- Fixed foot of a palletizing robot; it carries the turning axis's reducer and lets the leads through.
- Datum: turning axis at the sole, Z up, connector side at -Y.
- Stand: M20 bolts at (±250, ±274) and (±288, ±185); 16 mm pins at (302, -252) and (-302, 252). Its table has a 400 mm opening on the axis.
- Reducer: its fixed carrier, 322 mm across, sits at Z 225 on twelve M16 screws from below, on a 256 mm circle. Its flange, 440 across, turns between Z 290 and 330; the turret turns above that, but for its stop dog, which hangs down to Z 284 at 256 mm and more from the axis. A 10 mm pin at (128, 0) clocks the carrier.
- Cable sleeve: 100 mm outside, 88 inside, on the axis, standing on Z 203.
- Connector box: four M6 at (±192, Z 57 and 181) on a face at Y -345; leads enter there. An M6 earth screw sits on the same face at (-192, Z 119).
- Turret's zero: an 8 mm gauge hole at (104, -287), from Z 262. Nameplate: four M3 on the duct's +X side.
- Two stop posts, 40 mm shanks sunk 70 mm, at (±43, -302) from Z 240. Each may be pushed sideways with 75 kN and must be replaceable.
- 18,000 N m overturning; the robot is lifted by this part.
- 300 a year.

This part is a hollow pedestal with a floor at mid-height, a duct to one side and bosses all round. I cast it in ductile iron, which bears shocks that grey iron would not. At 300 a year the pattern and two cores pay.

A cone with walls about 15 mm thick leads the overturning moment from the reducer to a 36 mm foot. The web under the reducer is 28 mm thick, and 23 mm under the cup's outer floor. The duct's core ends at Z 195, 2 mm below the web's underside, and its mouth at Z 187, so that all twelve heads sit whole. A core that rises to Z 209 from Y -120 outward would leave 16 mm of web, and only 11 mm under the cup's outer floor. Two of the twelve screws, at (±33, -124), would then have their heads across the step and bear on two fifths of their seats. The screws go in from the room below, which is open to the duct and the stand. Above the web, a cup 458 mm across leaves 9 mm round the turning flange, and its rim ends at Z 324, under the turret.

The posts sit in one solid boss, 76 mm wide. Under each socket a 14 mm floor has an M12 thread, so a screw from the duct pushes a bent post out. Four M20 threads in the foot take eye bolts. Walls have 1.5° of draft. The sole gets 3 mm of stock, the posts' pad 2 mm, and the reducer's seat 7 mm, since its 4 mm recess is turned from the solid.

The part in build123d (millimetres):

```python
"""Base."""

from functools import cache
from math import atan2, cos, degrees, hypot, radians, sin, tan
from typing import NamedTuple
from build123d import *

DRAFT = 1.5
STOCK = 3
LEAD_IN = 1
SEAM = 6
BASE_HALF, BASE_FOOT, BASE_HEIGHT, BASE_WEB, BASE_SEAT = 325, 36, 324, 197, 225
DUCT_HALF, DUCT_MOUTH, DUCT_HEIGHT, STOP_PAD, STOP_CHEEK = 216, 345, 225, 240, 262
BOX_CENTRE = 119
POST_AT = [(-43, -302), (43, -302)]
POST_SHANK, POST_SUNK, POST_BOSS, POST_FLOOR = 40, 70, 76, 14
SLEEVE_OUTER = 100
SLEEVE_BORE = 88
CLOCK_PIN, CLOCK_SUNK, GAUGE = (10, 24), 12, 8  # a pin clocks the carrier; a gauge hole here in line with the turret's gives the axis its zero
UP, DOWN = (0, 0, 1), (0, 0, -1)
RIGHT = (1, 0, 0)
FRONT = (0, -1, 0)
BACK = (0, 1, 0)
PITCH = {3: 0.5, 4: 0.7, 5: 0.8, 6: 1, 8: 1.25, 10: 1.5, 12: 1.75, 16: 2, 20: 2.5}
TAP_DRILL = {3: 2.5, 4: 3.3, 5: 4.2, 6: 5, 8: 6.8, 10: 8.5, 12: 10.2, 16: 14, 20: 17.5}
CLEAR = {3: 3.4, 4: 4.5, 5: 5.5, 6: 6.6, 8: 9, 10: 11, 12: 13.5, 16: 17.5, 20: 22}
COUNTERBORE = {5: 10, 6: 11, 8: 14, 10: 18, 12: 20, 16: 26, 20: 40}


class Holes(NamedTuple):
    """Like holes, drilled against `out`. thread: tapped length; spot: counterbore (diameter, height) above the points."""
    at: list
    out: tuple
    d: float
    depth: float
    thread: float = 0
    spot: tuple = ()
    reamed: bool = False


class Seat(NamedTuple):
    """A stepped bore: (diameter, depth), widest first; depth 0 is a facing. hole: the opening under it; fits: diameters held to H7;
    seal: bore and cord of an O-ring that lies in a groove of the face."""
    at: tuple
    out: tuple
    steps: list
    hole: float = 0
    fits: tuple = ()
    lead_in: float = LEAD_IN
    seal: tuple = ()


class Reducer(NamedTuple):
    """Z = 0 at the carrier's output face. Radii of pilot, flange, carrier, centre hole and input pinion; bore of the O-ring in that face;
    radius of the clocking pin."""
    length: float
    pilot: float
    flange: float
    flange_z: tuple
    carrier: float
    hole: float
    pinion: float
    face_ring: float
    clock: float
    ratio: float


TURRET_REDUCER = Reducer(128, 186, 220, (65, 105), 161, 62, 61.9, 180, 128, 35.61)
O_RING_GROOVE = {2: (2.5, 1.55), 3: (4, 2.3)}  # width and depth for each cord


def polar(radius, angle, centre=(0, 0)):
    return centre[0] + radius * cos(radians(angle)), centre[1] + radius * sin(radians(angle))


def ring(radius, count, start=0, centre=(0, 0)):
    return [polar(radius, start + 360 * k / count, centre) for k in range(count)]


def grid(x, y, centre=(0, 0)):
    return [(centre[0] + a, centre[1] + b) for a, b in ((x, y), (-x, y), (-x, -y), (x, -y))]


def level(points, z):
    return [(x, y, z) for x, y in points]


def onto(plane, points):
    return [tuple(plane.from_local_coords(p)) for p in points]


def facing(point, out):
    """A place at the point whose Z is `out`."""
    return Plane(point, x_dir=(0, 1, 0) if abs(out[0]) > 0.99 else Vector(RIGHT) - Vector(out) * out[0], z_dir=out).location


def tapped(at, out, size, length, spot=()):
    return Holes(at, out, size, length + 3 * PITCH[size], length, spot)


def tapped_through(at, out, size, thick):
    return Holes(at, out, size, thick + 2 * PITCH[size], thick + 2 * PITCH[size])


def clearance(at, out, size, thick, sunk=0):
    return Holes(at, out, CLEAR[size], thick + 1, spot=(COUNTERBORE[size], sunk) if sunk else ())


def outline(*corners):
    """A closed outline through (x, y) or (x, y, corner radius)."""
    with BuildSketch() as sketch:
        with BuildLine():
            Polyline(*[c[:2] for c in corners], close=True)
        make_face()
        for corner in corners:
            if len(corner) > 2:
                fillet(sketch.vertices().sort_by_distance((*corner[:2], 0))[0], corner[2])
    face = sketch.face()
    return Sketch([face if face.normal_at().Z > 0 else -face])


def turned(profile):
    """A solid of revolution about Z through (radius, z)."""
    with BuildPart() as part:
        revolve(Plane.XZ * outline(*profile), Axis.Z)
    return part.part


def rims(part):
    """The edges where drafted walls meet the faces that look along Z."""
    walls = [e for f in part.faces() if abs(f.normal_at().Z) < 0.3 for e in f.edges()]
    return [e for f in part.faces() if abs(f.normal_at().Z) > 0.5 for e in f.edges() if e in walls]


def drafted(sketch, top, bottom, edge, parting=0, thickness=None, taper=DRAFT):
    """An outline drawn both ways from the parting with draft, its rims rounded. thickness: its shape seen along Y."""
    with BuildPart() as part:
        for end in (top, bottom):
            if end != parting:
                with BuildPart():
                    extrude(Plane.XY.offset(parting) * sketch, end - parting)
                    if taper:
                        draft(faces().filter_by(lambda f: abs(f.normal_at().Z) < 0.3), Plane((0, 0, parting), z_dir=UP if end > parting else DOWN), taper)
        if thickness:
            extrude(Plane.XZ * thickness, 1000, both=True, mode=Mode.INTERSECT)
        fillet([e for e in rims(part) if abs(e.center().Z - parting) > 0.01], edge)
    return part.part


def merge(shape, radius=SEAM):
    """Adds a shape to the casting that is being built, and blends the seam."""
    add(shape)
    fillet(edges(Select.NEW), radius)


def block(x, y, radius):
    return outline((x[0], y[0], radius), (x[1], y[0], radius), (x[1], y[1], radius), (x[0], y[1], radius))


def slot(length, width, centre=(0, 0), angle=0):
    with BuildSketch() as sketch:
        with Locations(centre):
            SlotOverall(length, width, rotation=angle)
    return sketch.sketch


def drill(*tables):
    """Cuts tables of holes in the part that is being built; threads are plain, at the major diameter."""
    for holes in tables:
        steps = [(holes.spot[0] / 2, holes.spot[1]), (holes.spot[0] / 2, 0)] if holes.spot else [(holes.d / 2, 0.5)]
        steps += [(holes.d / 2, 0)] if holes.spot else []
        if 0 < holes.thread < holes.depth:
            core = TAP_DRILL[holes.d] / 2
            steps += [(holes.d / 2, -holes.thread), (core, -holes.thread), (core, -holes.depth)]
        else:
            steps += [(holes.d / 2, -holes.depth)]
        tool = turned([(0, steps[0][1]), *steps, (0, -holes.depth)])
        with Locations(*[facing(p, holes.out) for p in holes.at]):
            add(tool, mode=Mode.SUBTRACT)


def bore(*seats):
    """Cuts stepped bores, with a lead-in at each fit, in the part that is being built."""
    for seat in seats:
        profile, top = [(0, 2 * STOCK)], 2 * STOCK
        for d, depth in seat.steps:
            mouth = min(top, 0)
            if d in seat.fits:
                profile += [(d / 2 + seat.lead_in, top)] * (top > 0) + [(d / 2 + seat.lead_in, mouth), (d / 2, mouth - seat.lead_in)]
            else:
                profile += [(d / 2, top)]
            profile += [(d / 2, -depth)]
            top = -depth
        tool = turned([*profile, (0, top)])
        with Locations(facing(seat.at, seat.out)):
            add(tool, mode=Mode.SUBTRACT)
            if seat.seal:
                radius, (width, depth) = sum(seat.seal) / 2, O_RING_GROOVE[seat.seal[1]]
                add(turned([(radius - width / 2, 0), (radius - width / 2, -depth), (radius + width / 2, -depth), (radius + width / 2, 0)]), mode=Mode.SUBTRACT)


def cored(seat, beyond=30):
    """The sand that leaves a seat its machining stock, with a print outside the face."""
    profile, top = [(0, beyond)], beyond
    for k, (d, depth) in enumerate(seat.steps):
        through = k == len(seat.steps) - 1 and seat.hole >= d - 2 * STOCK
        if depth > 2 * STOCK:
            floor = -depth - STOCK if through else STOCK - depth
            profile += [(d / 2 - STOCK, top), (d / 2 - STOCK, floor)]
            top = floor
    return turned([*profile, (0, top)]).moved(facing(seat.at, seat.out))


def machined(skin, cores, seats, holes):
    """Adds a casting to the part that is being built: its skin, less cores, seats and holes."""
    add(skin)
    for core in cores:
        add(core, mode=Mode.SUBTRACT)
    bore(*seats)
    drill(*holes)


def plug_holes(at, out, depth):
    return Holes(at, out, 12, depth, 18)


def pin_holes(at, out):
    return Holes(at, out, CLOCK_PIN[0], CLOCK_SUNK + 1, reamed=True)


def gauge_hole(at, out, depth):
    return Holes([at], out, GAUGE, depth, reamed=True)


BASE_BOLTS = clearance(level(grid(250, 274) + grid(288, 185), BASE_FOOT - 4), UP, 20, BASE_FOOT, 6)
BASE_DOWEL = (16, 50)
BASE_DOWELS = Holes(level([(302, -252), (-302, 252)], BASE_FOOT), UP, BASE_DOWEL[0], BASE_FOOT + 1, reamed=True)
BASE_EYE_THREADS = tapped_through(level(grid(272, 232), BASE_FOOT), UP, 20, BASE_FOOT)  # four eye bolts lift the whole robot
BASE_TOOLING = Holes(level(grid(240, 222), BASE_FOOT), UP, 9, BASE_FOOT + STOCK + 1)
BASE_DRAINS = Holes(level(ring(200, 4, 45), BASE_SEAT - 5), UP, 9, BASE_SEAT - BASE_WEB)
BASE_CARRIER_HOLES = clearance(level(ring(128, 12, 15), BASE_WEB + 2), DOWN, 16, BASE_SEAT - BASE_WEB + 5, 4)
BOX_SCREWS = grid(192, 62)
BASE_BOX_HOLES = tapped([(x, -DUCT_MOUTH, BOX_CENTRE + y) for x, y in BOX_SCREWS], FRONT, 6, 14)
EARTH_AT = (-192, 0)  # in the box
BASE_EARTH_HOLE = tapped([(EARTH_AT[0], -DUCT_MOUTH, BOX_CENTRE + EARTH_AT[1])], FRONT, 6, 14)
BASE_POST_SEATS = [Seat((*at, STOP_PAD), UP, [(POST_SHANK + 8, 0), (POST_SHANK, POST_SUNK)], 0, (POST_SHANK,)) for at in POST_AT]
BASE_POST_JACKS = tapped_through(level(POST_AT, STOP_PAD - POST_SUNK - POST_FLOOR), DOWN, 12, POST_FLOOR)  # a screw from the duct pushes a bent post out
GAUGE_RADIUS, GAUGE_ANGLE = 305, 290
BASE_GAUGE = gauge_hole((*polar(GAUGE_RADIUS, GAUGE_ANGLE), STOP_CHEEK), UP, 16)
BASE_CLOCK = pin_holes([(TURRET_REDUCER.clock, 0, BASE_SEAT)], UP)
BASE_PLUG = plug_holes([(0, 61, BASE_WEB)], DOWN, BASE_SEAT - BASE_WEB + 1)  # lets the grease out under the reducer
NAMEPLATE_FACE = Plane((DUCT_HALF - (178 + STOCK) * tan(radians(DRAFT)), -272, 178), x_dir=BACK, z_dir=(cos(radians(DRAFT)), 0, sin(radians(DRAFT))))
NAMEPLATE_SCREWS = grid(42, 25)
BASE_NAMEPLATE_HOLES = tapped(onto(NAMEPLATE_FACE, NAMEPLATE_SCREWS), tuple(NAMEPLATE_FACE.z_dir), 3, 7)
BASE_TOP_SEAT = Seat((0, 0, BASE_SEAT + 4), UP, [(336, 0), (2 * TURRET_REDUCER.carrier, 4), (SLEEVE_OUTER, 26), (SLEEVE_BORE, 34)],
                     SLEEVE_BORE - 2 * STOCK, (2 * TURRET_REDUCER.carrier, SLEEVE_OUTER))
BASE_MOUTH = Seat((0, 0, BASE_WEB), DOWN, [(SLEEVE_BORE, 6)], SLEEVE_BORE - 2 * STOCK, (SLEEVE_BORE,), 3)  # eases the harness round the corner
BASE_SOLE = Seat((0, 0, 0), DOWN, [(940, 0)], 540)
BASE_SEATS = [BASE_SOLE, BASE_MOUTH, BASE_TOP_SEAT, *BASE_POST_SEATS]
BASE_HOLES = [BASE_BOLTS, BASE_DOWELS, BASE_EYE_THREADS, BASE_TOOLING, BASE_DRAINS, BASE_CARRIER_HOLES, BASE_CLOCK, BASE_PLUG, BASE_GAUGE,
              BASE_BOX_HOLES, BASE_EARTH_HOLE, BASE_NAMEPLATE_HOLES, BASE_POST_JACKS]


@cache
def base_skin():
    quarter = [(306, 0, 200), (284, 105, 40), (BASE_HALF, 150, 30), (BASE_HALF, BASE_HALF, 85), (150, BASE_HALF, 30), (105, 284, 40)]
    foot = outline(*[(*polar(hypot(x, y), degrees(atan2(y, x)) + turn), r) for turn in range(0, 360, 90) for x, y, r in quarter])
    with BuildPart() as skin:
        add(drafted(foot, BASE_FOOT, -STOCK, 6, -STOCK))
        merge(turned([(0, -STOCK), (286, -STOCK), (250, 250, 60), (249, 280), (245, 282), (243.5, BASE_HEIGHT, 4), (0, BASE_HEIGHT)]), 10)
        merge(drafted(block((-DUCT_HALF, DUCT_HALF), (-DUCT_MOUTH - 45, -100), 12), DUCT_HEIGHT, -STOCK, 8, -STOCK), 10)
        lifting = outline((305, -112, 10), (305, 112, 10), (245, 150, 10), (-245, 150, 10), (-305, 112, 10), (-305, -112, 10), (-245, -150, 10), (245, -150, 10))
        add(drafted(lifting, 168, -STOCK, 8, -STOCK, taper=2))
        with BuildPart(mode=Mode.PRIVATE) as gusset:  # props each corner of the hollow blocks on the two X sides
            loft([Plane.XY.offset(z) * block((-deep, deep), (-wide, wide), 5) for z, deep, wide in ((-STOCK, 32, 42), (80, 29, 39), (162, 8, 15))], ruled=True)
        for x, y in grid(269, 125):
            add(Pos(x, y) * Rot(0, 0, 58 if x * y > 0 else -58) * gusset.part)
        cheek = [(145, 205), (145, 235, 6), (118, STOP_CHEEK, 8), (88, STOP_CHEEK, 8), (76, STOP_PAD + 2, 6)]
        stop = outline(*cheek, *[(-x, *rest) for x, *rest in cheek[::-1]])
        merge(drafted(block((-138, 138), (-340, -180), 10), STOP_CHEEK + 1, 215, 4, 215, stop, 3), 3)
    return skin.part


@cache
def base_cores():
    """The room under the web with the duct and its mouth, and the cup that takes the reducer."""
    with BuildPart() as room:
        add(turned([(0, -45), (271, -45), (271, 0), (242, BASE_WEB, 14), (0, BASE_WEB)]))
        with BuildSketch(Plane.XZ.offset(120)):
            with Locations((0, BOX_CENTRE - 9)):
                RectangleRounded(2 * DUCT_HALF - 38, 170, 14)  # ends 2 below the web's underside, so that the carrier screws' heads sit whole
        extrude(amount=DUCT_MOUTH - 145)
        with BuildSketch(Plane.XZ.offset(200)):
            with Locations((0, BOX_CENTRE - 7)):
                RectangleRounded(356, 150, 20)
        extrude(amount=DUCT_MOUTH - 190)
        with Locations((0, -DUCT_MOUTH - 25, 110)):
            Box(2 * DUCT_HALF + 20, 50, 250)
        with BuildSketch(Plane.XY.offset(48)):
            RectangleRounded(572, 210, 30)
        extrude(amount=106)
        x, y = POST_AT[1]
        add(drafted(slot(2 * x + POST_BOSS, POST_BOSS, (0, y)), DUCT_HEIGHT, STOP_PAD - POST_SUNK - POST_FLOOR, 8, DUCT_HEIGHT, taper=0), mode=Mode.SUBTRACT)  # the posts' boss
    with BuildPart() as cup:
        floor = BASE_SEAT + 4 + STOCK
        add(turned([(0, floor), (166, floor), (178, floor - 12, 8), (229, floor - 12, 14), (229, BASE_HEIGHT + 35), (0, BASE_HEIGHT + 35)]))
        add(cored(BASE_TOP_SEAT, 10))
    return [room.part, cup.part]


with BuildPart() as part:
    machined(base_skin(), base_cores(), BASE_SEATS, BASE_HOLES)

result = part.part
```
